- Fills the front of a bought running shoe, EU 40, right foot, so that the laces hold it on a robot's metal foot.
- Datum: the ankle's pitch axis. The insole lies 50 mm below it and curves up at the toes.
- The shoe's inside is about 98 mm wide at 90 mm ahead, and ends 177 mm ahead.
- The foot's metal plate is 4 mm thick, with its underside 47 mm below the axis. It is 64 mm wide at the ball, narrows to 48, and ends 135 mm ahead. It has M3 threads at 30 and 104 mm ahead, 18 mm to each side. A rib stands on its middle.
- The plate carries the landing, 785 N, into the insole through this part.
- The ankle above pitches from -35 to 45 degrees and rolls by 25 either way, and needs an opening.
- A separate heel piece begins 10 mm behind the axis.
- 50 a year.

A foot's shape has no flat sides and no straight draw, and only 50 are needed, so I print it in PA12. That also allows a hollow instep.

The outside follows the shoe's inside with 0.2 mm to spare. Above a rim 39 mm below the axis it is a 2 mm shell, stiff enough to lace against and light at the end of the leg. Below the rim it is solid, with a pocket that follows the plate with 0.3 mm of play. A 3 mm floor stays under the plate as far as 110 mm ahead. From there the insole curves up under the flat plate, and the floor thins to 0.9 mm at the plate's front edge. Under the plate the nylon is only squeezed between metal and insole.

Four M3 screws go up through the floor, countersunk so that no head presses on the insole. The top is cut away from 44 mm ahead of the axis backward, for the ankle. The back edge stops at 9.75 mm, which leaves half of a 0.5 mm seam to the heel piece.

The model, in build123d:

```python
"""Right last."""

import math
from functools import cache
from build123d import *

WALL = 2
SEAM = 0.5
UPRIGHT = Plane(origin=(0, 0, 0), x_dir=(0, 0, 1), z_dir=(0, 1, 0))  # rows: z, x from and to, y from and to, fullness (back, front), y of the widest line
SIDEWAYS = Plane(origin=(0, 0, 0), x_dir=(1, 0, 0), z_dir=(0, 1, 0))  # rows: x, -z from and to, y from and to
LENGTHWAYS = Plane(origin=(0, 0, 0), x_dir=(0, -1, 0), z_dir=(0, 0, 1))  # rows: -y, x from and to, z from and to
BACKWARD = Plane(origin=(0, 0, 0), x_dir=(0, 1, 0), z_dir=(1, 0, 0))  # rows: y, z from and to, x from and to
THIGH_BAND = (0.42, 0.07)  # a flat band down the front, as a share of the width, and how sharp its creases are; a narrow one is a ridge
SKINS = {
    "torso": dict(rows=[(161, -64, 64, -56, 64, 3.6, 0), (180, -79, 79, -64, 71, 3.6, 0), (222, -103, 103, -75, 80, 3.6, 0), (250, -105, 105, -79, 86, (4.4, 3.6), 0), (320, -105, 105, -84, 89, (5, 3.6), 0),
                        (360, -105, 105, -86, 87, (4.2, 3.5), 0), (395, -109, 109, -81, 83, 3.4, 0), (432, -110, 110, -69, 73, 3.4, 0), (458, -108, 108, -54, 59, 3.2, 0), (472, -105, 105, -40, 45, 3, 0), (479, -96, 96, -24, 29, 2.6, 0)]),
    "pelvis": dict(rows=[(-61, -84, 84, -62, 62, 5, 0), (40, -82, 82, -63, 63, 3.4, 0), (76, -78, 78, -62, 62, 2.4, 0), (90, -70, 70, -58, 59, 2.5, 0), (101, -61, 61, -53, 55, 2.6, 0)], start=(61, "y"),
                   facets=[((0, -56, 91), (0, -2, 1)), *[((s * 46, -48, 80), (s * 5, -8, 3)) for s in (1, -1)]]),
    "head": dict(rows=[(514, -26, 26, -44, 28, 2.3, 0), (526, -39, 39, -54, 42, 2.4, 0), (550, -47, 47, -60, 54, 2.6, 0), (590, -52, 52, -63, 62, 2.7, 0), (620, -54, 54, -64, 65, 2.7, 0), (640, -51, 51, -61, 62, 2.7, 0),
                       (656, -44, 44, -52, 54, 2.6, 0), (667, -33, 33, -38, 40, 2.4, 0), (672, -17, 17, -19, 21, 2.2, 0)]),
    "face": dict(rows=[(-70, -43, 43, 538, 614, 4), (-30, -33, 33, 549, 612, 4), (0, -32, 32, 550, 612, 4), (30, -32, 32, 549, 612, 4), (50, -36, 36, 541, 613, 3.8), (70, -43, 43, 526, 614, 3.4)], at=LENGTHWAYS),
    "hip": dict(rows=[(-39.5, -42, 43, -160, 43, 2.1, 0), (-25, -43, 50, -160, 43, 2.1, -2), (0, -43, 56, -160, 43, 2.1, -6), (22, -43, 52, -160, 43, 2.1, -4), (38, -38, 42, -160, 36, 2.1, -4), (48, -27, 29, -160, 24, 2.1, -6), (53, -13, 14, -160, 8, 2.1, -10)], at=BACKWARD),
    "yoke": dict(rows=[(-126, -52, 44, -63, 52, 2.8, 0), (-101, -58, 44, -63, 50, (2.7, 3), 8), (-92, -43, 43, -63, 47, (2.3, 2.8), 0), (-64, -42, 42, -63, 44, (2.2, 3), -2), (-32, -39, 41, -63, 20, (2.2, 3), -26), (39, -38, 39, -62, -10, (2.2, 3), -37)],
                 end=(38, "dome"), band=THIGH_BAND, ledge=(1, 2)),  # the inner side steps out over the yaw drive, between these rows
    "thigh": dict(rows=[(-366, -31, 33, -48.5, 45, 3.4, 0), (-305, -32, 34.5, -49, 45, 3.3, 0), (-270, -36, 37, -53, 49, 3.1, 0), (-228, -50.5, 41, -59, 57, (3.2, 2.8), 0), (-186, -52, 44, -63, 62, (3.4, 2.8), 0),
                        (-150, -52.5, 45, -63, 59, (3.1, 2.8), 0), (-127, -52, 44, -63, 52, 2.8, 0)], start=(46, "y"), band=THIGH_BAND),
    "shank": dict(rows=[(-280, -24, 24, -21, 30, (3, 2.6), 4), (-235, -28, 28, -33, 39, (4.2, 2.6), 5), (-190, -35, 35, -53, 45, (4.4, 3), 6), (-160, -37.5, 37.5, -57, 45, (4.8, 3.3), 6), (-105, -39, 39, -57, 43.5, (4.6, 3.1), 6), (-72, -38, 38, -53, 41, (3.8, 2.3), 4),
                        (-48, -33, 33, -39, 28, (3, 2.3), 2), (-31, -30, 30, -28, 22, (3, 2.8), 0), (-16, -27, 27, -37, 20, (3, 3), 0), (0, -24, 24, -41, 20, (3, 3.4), 0), (12, -22, 22, -39, 20, (3, 3.4), 0)],
                  band=(0.05, 0.1), fork=(-85, 0.0065)),  # the shin's ridge forks under the knee: from this height, by this share a millimetre
    "shoulder": dict(rows=[(-48, -45, 45, -45, 45, 2, 0), (-25, -44, 45, -45, 47, 2.3, 1), (0, -44, 46, -45, 48, 2.5, 2), (16, -39, 42, -44, 47, 2.6, 2), (28, -28, 31, -41, 44, 2.7, 2), (35, -13, 16, -36, 39, 2.8, 2)], at=SIDEWAYS),
    "arm": dict(rows=[(-118, -32, 32, -32, 39, (4.6, 2.2), 0), (-85, -32, 33, -33, 41, (4.3, 2.2), 0), (-56, -32, 34, -31, 42, (4.2, 2.4), 0), (-30, -33, 36, -30, 42, (4.2, 3.2), 2), (37, -35, 37, -30, 42, (4.5, 4), 2)], end=(36, "z")),
    "elbow": dict(rows=[(-186, -28, 30, -22, 22, 4.5, 0), (-160, -29, 31, -25, 26, 3.8, 0), (-135, -31, 32, -30, 35, (4, 2.8), 0), (-119, -32, 32, -32, 39, (4.6, 2.2), 0)]),
    "forearm": dict(rows=[(-140, -21, 21, -22, 22, 2.2, 0), (-110, -26, 27, -26, 28, 2.3, 0), (-72, -31, 34, -28, 33, 2.7, 0), (-42, -34, 36.5, -30, 34, 3.6, 0), (-8, -34, 36.5, -31, 33, 4.5, 0)]),
    "sole": dict(rows=[(-76, -18, 18, -70, -46, 3), (-66, -33, 33, -79, -42, 4), (-42, -43, 43, -83, -42, 5), (0, -41, 42, -83, -44, 5), (40, -42, 46, -83, -46, 5), (90, -56, 56, -82, -47, 5), (130, -53, 49, -74, -45, 5), (162, -41, 30, -60, -40, 4), (180, -26, 10, -48, -35, 3), (186, -15, -1, -43, -35, 2.5)], at=LENGTHWAYS),
    "upper": dict(rows=[(-70, -12, 12, -56, 2, 2.5, -40), (-61, -28, 28, -60, 10, 3, -42), (-40, -38, 38, -62, 8, 3.6, -44), (0, -38, 39, -62, 8, 3.6, -46), (42, -39, 42, -62, 20, 2.8, -48), (90, -51, 51, -62, -8, 2.4, -48), (130, -49, 45, -58, -17, 2.4, -46), (160, -38, 28, -50, -20, 2.3, -41), (179, -21, 5, -42, -28, 2.2, -37)], at=LENGTHWAYS),
    "palm": dict(rows=[(-84, -4, 22, -30, 30, 3.5), (-62, -14, 24, -33, 32, 3.2), (-40, -18, 21, -29, 27, 2.7), (-22, -16, 16, -18, 18, 2.2), (-10, -19, 19, -20, 20, 2.1), (0, -20, 20, -21, 21, 2.1)]),
}
CLEARANCE = {2: 2.4, 2.5: 2.9, 3: 3.4, 4: 4.5, 5: 5.5}
SUNK_HEAD = 2.24  # ISO 10642 head, in diameters
FOOT_BASE = -47
LAST_RIM = -39
INSOLE = -50
FOOT_PLAN = [(32, -135, 16), (32, -80, 30), (24, -50, 30), (24, 56, 16)]  # the frame reaches under the ball of the foot
FOOT_SCREWS = [(x, y) for y in (-104, -30, 40) for x in (-18, 18)]
LAST_SEAM, LAST_OPENING = 10, [(-58, 30), (-44, 7, 8), (-44, -13, 14), (46, -13, 12), (62, 30)]  # the ankle works between instep and heel


def section(x, y0, y1, z0, z1, n, mid, band):
    """The control points of the outline at x, three to a curve: y0 to y1 wide at height mid, z0 to z1 high. n: 2 an ellipse, 5 nearly square, above and below."""
    y, half, points = (y0 + y1) / 2, (y1 - y0) / 2, []
    for way, high, power, (flat, crease) in zip((1, -1), (z1 - mid, z0 - mid), n, ((0, 0), band)):
        k = (8 * 2 ** (-1 / power) - 4) / 3
        flank = [(1, k), (flat + (1 - flat) * k, 1 - crease)]
        top = [(flat * u / 3, 1) for u in ((3, 1, -1, -3) if flat else (0,))]
        points += [(x, y + way * u * half, mid + v * high) for u, v in ((1, 0), *flank, *top, *[(-u, v) for u, v in reversed(flank)])]
    return points


def closed_end(row, depth, how):
    """Two rows that close an end over depth: a "dome", or a barrel about "y" or "z"."""
    x, y0, y1, z0, z1, n, mid = row
    y, (fy, fz) = (y0 + y1) / 2, {"dome": (0.06, 0.06), "y": (1, 0.06), "z": (0.06, 1)}[how]
    return [(x, y + (y0 - y) * fy, y + (y1 - y) * fy, mid + (z0 - mid) * fz, mid + (z1 - mid) * fz, n, mid), (x + depth, *row[1:])]


def laid(rows, wall, start, end, shut, ledge):
    """The rows of a skin, or of the room inside its wall, which runs past each end that isn't shut and drops under a ledge."""
    rows = [(*r[:6], r[6] if len(r) > 6 else (r[3] + r[4]) / 2) for r in rows]
    near = [(rows[max(k - 1, 0)], rows[min(k + 1, len(rows) - 1)]) for k in range(len(rows))]
    rows = [(r[0], *(r[i] + wall * math.hypot(1, (b[i] - a[i]) / (b[0] - a[0])) * (1 if i % 2 else -1) for i in range(1, 5)), *r[5:]) for r, (a, b) in zip(rows, near)]
    rows = [(r[0] - wall, *r[1:]) if k in ledge else r for k, r in enumerate(rows)]
    for way, how, closed in ((1, start, shut[0]), (-1, end, shut[1])):
        first, rest = (rows[0], rows[1:]) if way > 0 else (rows[-1], rows[-2::-1])
        first = (first[0] + way * (wall if how or closed else -bool(wall)), *first[1:])
        rows = ((closed_end(first, way * (how[0] - wall), how[1]) if how else [first]) + rest)[::way]
    return rows


@cache
def skin(name, wall=0.0, shut=(False, False)):
    """A link's smooth outer body, lofted through its rows without overshoot; with wall, the room inside it."""
    form = SKINS[name]
    at, ends = form.get("at", UPRIGHT), (form.get("start"), form.get("end"))
    rows = laid(form["rows"], wall, *ends, shut, form.get("ledge", ()))
    rows = [(*r[:5], *(r[5] if isinstance(r[5], tuple) else (r[5], r[5])), r[6]) for r in rows]
    steps = [math.hypot(b[0] - a[0], max(abs(v - u) for u, v in zip(a[1:5], b[1:5]))) for a, b in zip(rows, rows[1:])]
    rates = [[(v - u) / h for u, v in zip(a, b)] for a, b, h in zip(rows, rows[1:], steps)]
    slopes = [[2 * p * q / (p + q) if p * q > 0 else 0 for p, q in zip(a, b)] for a, b in zip(rates, rates[1:])]
    first, last = ([(0.1 if i == 0 else 1.6) * r if how else 1.5 * r - s / 2 for i, (r, s) in enumerate(zip(rates[k], slopes[k]))] for k, how in zip((0, -1), ends))
    slopes, rings = [first, *slopes, last], []
    for k, h in enumerate(steps):
        reach = h * (0.39 if ends[0] and k == 0 or ends[1] and k == len(steps) - 1 else 1 / 3)
        rings += [rows[k], [v + reach * s for v, s in zip(rows[k], slopes[k])], [v - reach * s for v, s in zip(rows[k + 1], slopes[k + 1])]]
    (flat, crease), (fork, spread) = form.get("band", (0, 0)), form.get("fork", (0, 0))
    rings = [[at.from_local_coords(p) for p in section(*r[:5], (r[5], r[6]), r[7], (flat + spread * max(0, r[0] - fork), crease))] * 2 for r in (*rings, rows[-1])]
    curves = range(0, len(rings[0]) // 2, 3)
    faces = [Face.make_bezier_surface([ring[q:q + 4] for ring in rings[3 * k:3 * k + 4]]) for k in range(len(steps)) for q in curves]
    faces += [Face(Wire([Edge.make_bezier(*ring[q:q + 4]) for q in curves])) for ring in (rings[0], rings[-1])]
    body = Solid(Shell(faces))
    for point, out in form.get("facets", []):
        body = body.split(Plane(point, z_dir=out).offset(-wall), Keep.BOTTOM)
    return body


X, Y, Z = Vector(1, 0, 0), Vector(0, 1, 0), Vector(0, 0, 1)
CUT = Mode.SUBTRACT
FAR = 300


def facing(point, out, up=None):
    """A place on a face: its z points out of the face, its y along up."""
    return Location(Plane(point, x_dir=None if up is None else up.cross(out), z_dir=out))


def outline(*corners):
    """A polygon; a third number rounds that corner."""
    with BuildSketch() as sketch:
        with BuildLine():
            Polyline(*[c[:2] for c in corners], close=True)
        make_face()
        for u, v, radius in (c for c in corners if len(c) > 2):
            fillet(sketch.vertices().sort_by_distance((u, v))[0], radius)
    return sketch.sketch


def symmetric(*corners):
    """An outline from its right half."""
    return outline(*corners, *[(-c[0], *c[1:]) for c in reversed(corners)])


def prism(sketch, axis, start, end, mode=Mode.ADD):
    """Extrudes along "x" (a sketch in y, z), "y" (in x, z) or "z" (in x, y)."""
    plane, way = {"x": (Plane.YZ, X), "y": (Plane.XZ, Y), "z": (Plane.XY, Z)}[axis]
    return extrude(sketch.moved(Pos(way * start) * plane.location), amount=end - start, dir=way, mode=mode)


def turned(profile, mode=Mode.ADD, at=Location()):
    """Revolves a profile of (radius, z) about z."""
    return revolve(outline(*profile).moved(at * Plane.XZ.location), Axis.Z.located(at), mode=mode)


@cache
def hole_form(steps):
    with BuildPart() as form:
        turned([(0, -steps[0][1]), *[(d / 2, -depth) for d, depth in steps], *([(0, -steps[-1][1])] if steps[-1][0] else [])])
    return form.part


def holes(places, *steps):
    """Stepped holes, each step a (diameter, depth) from the mouth inward."""
    form = hole_form(steps)
    with Locations(*places):
        add(form, mode=CUT)


def sunk_holes(places, thread, depth):
    head, d = SUNK_HEAD * thread, CLEARANCE[thread]
    holes(places, (head, 0), (d, (head - d) / 2), (d, depth))


def under_insole(mode):
    prism(outline((90, INSOLE), (-125, INSOLE, 150), (-200, INSOLE + 15), (-200, -100), (90, -100)), "x", -FAR, FAR, mode)


@cache
def foot_form():
    """It fills the shoe as a foot does, with an instep for the laces and a heel for the counter; the foot's frame carries the load."""
    with BuildPart() as piece:
        add(skin("upper", WALL + 0.2, (True, True)))
        under_insole(CUT)
        with BuildPart(mode=CUT):
            add(skin("upper", 2 * WALL + 0.2, (True, True)))
            split(bisect_by=Plane.XY.offset(LAST_RIM))
        prism(outline(*LAST_OPENING), "x", -FAR, FAR, CUT)
        prism(symmetric(*[(x + 0.3, y + math.copysign(0.3, y), r) for x, y, r in FOOT_PLAN]), "z", FOOT_BASE, LAST_RIM, CUT)
        sunk_holes([facing((*p, INSOLE), -Z) for p in FOOT_SCREWS], 3, FOOT_BASE - INSOLE)
    return piece.part


@cache
def make_left_last():
    with BuildPart() as piece:
        add(foot_form())
        split(bisect_by=Plane.XZ.offset(SEAM / 2 - LAST_SEAM))
    return piece.part


shape = make_left_last()

with BuildPart() as piece:
    add(shape)
    mirror(about=Plane.YZ, mode=Mode.REPLACE)

result = piece.part
```
